Air cylinders go out by post with open G1/8 ports, and dirt gets in. Please design a closure that the user pulls out by hand, without a tool, before screwing in the fitting.

The port's thread is 9.73 mm in major diameter and 8.8 mm at the core, threaded for 8 mm from a flat anodised face. That face is the datum. The port's centre lies 8.2 mm from the nearest edge of the face, which is about 48 mm wide and 65 mm long. The posted unit has 5.5 mm of free room in front of the face.

It sees no pressure, only handling and vibration in a parcel. It must not shed bits into the port or mark the thread. Each cylinder takes two, so 20,000 a year.

Soft LDPE grips a thread without marking it and can be moulded in one shot.

- **Stem:** 5.5 mm long, hollow, 8.9 mm at its root and tapered 2° a side, so it starts easily and ends 0.1 mm tight in the core.
- **Ribs:** four, 0.8 mm wide, reach out to 9.73 mm over the last 2 mm. The thread bites into them, which holds the plug in the post.
- **Flange:** 16 mm across and 0.9 mm thick. Its 8 mm radius just stays inside the face's edge.
- **Grip:** two 2.4 mm straps rise at 12° to a round bar, 3.4 mm thick and 12.4 mm long, 20.2 mm from the centre. That lever peels the flange up from one side. The bar clears the face by 0.7 mm for a fingernail, and its top stands 4.1 mm high, inside the 5.5 mm.

CAD program (CadQuery, mm):

```python
"""Port plug."""

from math import radians, tan
import cadquery as cq

LEAD_IN = 0.3
PORT_D = 9.728
PORT_CORE_D = 8.8
PLUG_FLANGE_D = 16
PLUG_T = 0.9
PLUG_DOME = 1.3
PLUG_BOSS_D = 7
PLUG_BOSS_H = 1.5
PLUG_DIMPLE_D = 2
PLUG_DIMPLE_DEPTH = 0.2
PLUG_STEM_L = 5.5
PLUG_GRIP = 0.1  # on the crests of the port's thread
PLUG_TAPER = 2
PLUG_RIBS = 4  # soft ribs that the thread bites into
PLUG_RIB_W = 0.8
PLUG_RIB_LAND = 2
PLUG_ROOF = 0.5  # of the stem's hollow
TAB_W = 11.6
TAB_LEAN = 12
WINDOW_W = 6.8
WINDOW_FROM = 7.3
WINDOW_R = 0.6
GRIP_AT = 20.2
GRIP_D = 3.4
GRIP_L = 12.4
GRIP_END_R = 0.8
GRIP_LIFT = (GRIP_AT - GRIP_D / 2 - WINDOW_FROM) * tan(radians(TAB_LEAN))


def half_section(points):
    """A closed half section (radius, height), to be revolved about Z."""
    return cq.Workplane("XZ").polyline(points).close()


flange, boss, stem = PLUG_FLANGE_D / 2, PLUG_BOSS_D / 2, (PORT_CORE_D + PLUG_GRIP) / 2
taper = PLUG_STEM_L * tan(radians(PLUG_TAPER))
tip, hollow = stem - taper, stem - taper - PLUG_T
bar_from = GRIP_AT - GRIP_D / 2

tab = (
    cq.Workplane("YZ")
    .polyline([(0, 0), (WINDOW_FROM, 0), (bar_from, GRIP_LIFT), (GRIP_AT, GRIP_LIFT), (GRIP_AT, GRIP_LIFT + PLUG_T),
               (bar_from, GRIP_LIFT + PLUG_T), (WINDOW_FROM, PLUG_T), (0, PLUG_T)])
    .close()
    .extrude(TAB_W / 2, both=True)
)
body = half_section([(0, -PLUG_STEM_L), (tip - LEAD_IN, -PLUG_STEM_L), (tip, LEAD_IN - PLUG_STEM_L), (stem, 0), (flange, 0),
                     (flange, PLUG_T), (boss + LEAD_IN, PLUG_DOME), (boss, PLUG_BOSS_H), (0, PLUG_BOSS_H)]).revolve(360, (0, 0, 0), (0, 1, 0))
dimple = cq.Solid.makeCone(PLUG_DIMPLE_D / 4, PLUG_DIMPLE_D / 2, PLUG_DIMPLE_DEPTH, pnt=cq.Vector(0, 0, PLUG_BOSS_H - PLUG_DIMPLE_DEPTH))
plug = tab.union(body).cut(cq.Workplane(obj=dimple))

rib = half_section([(hollow, 0), (hollow, LEAD_IN - PLUG_STEM_L), (tip - LEAD_IN, LEAD_IN - PLUG_STEM_L),
                    (PORT_D / 2, -PLUG_RIB_LAND), (PORT_D / 2, 0)]).extrude(PLUG_RIB_W / 2, both=True)
for turn in range(0, 360, 360 // PLUG_RIBS):
    plug = plug.union(rib.rotate((0, 0, 0), (0, 0, 1), turn))

core = cq.Solid.makeCone(hollow, hollow - taper, PLUG_STEM_L + PLUG_ROOF, pnt=cq.Vector(0, 0, -PLUG_STEM_L))
window = (
    cq.Workplane("XY", origin=(0, WINDOW_FROM, 0))
    .box(WINDOW_W, GRIP_AT, 2 * GRIP_D, centered=(True, False, True))
    .edges("|Z")
    .fillet(WINDOW_R)
)
grip = (
    cq.Workplane("YZ", origin=(0, GRIP_AT, GRIP_LIFT))
    .circle(GRIP_D / 2)
    .extrude(GRIP_L / 2, both=True)
    .edges("%CIRCLE")
    .fillet(GRIP_END_R)
)

result = plug.cut(cq.Workplane(obj=core)).cut(window).union(grip)
```
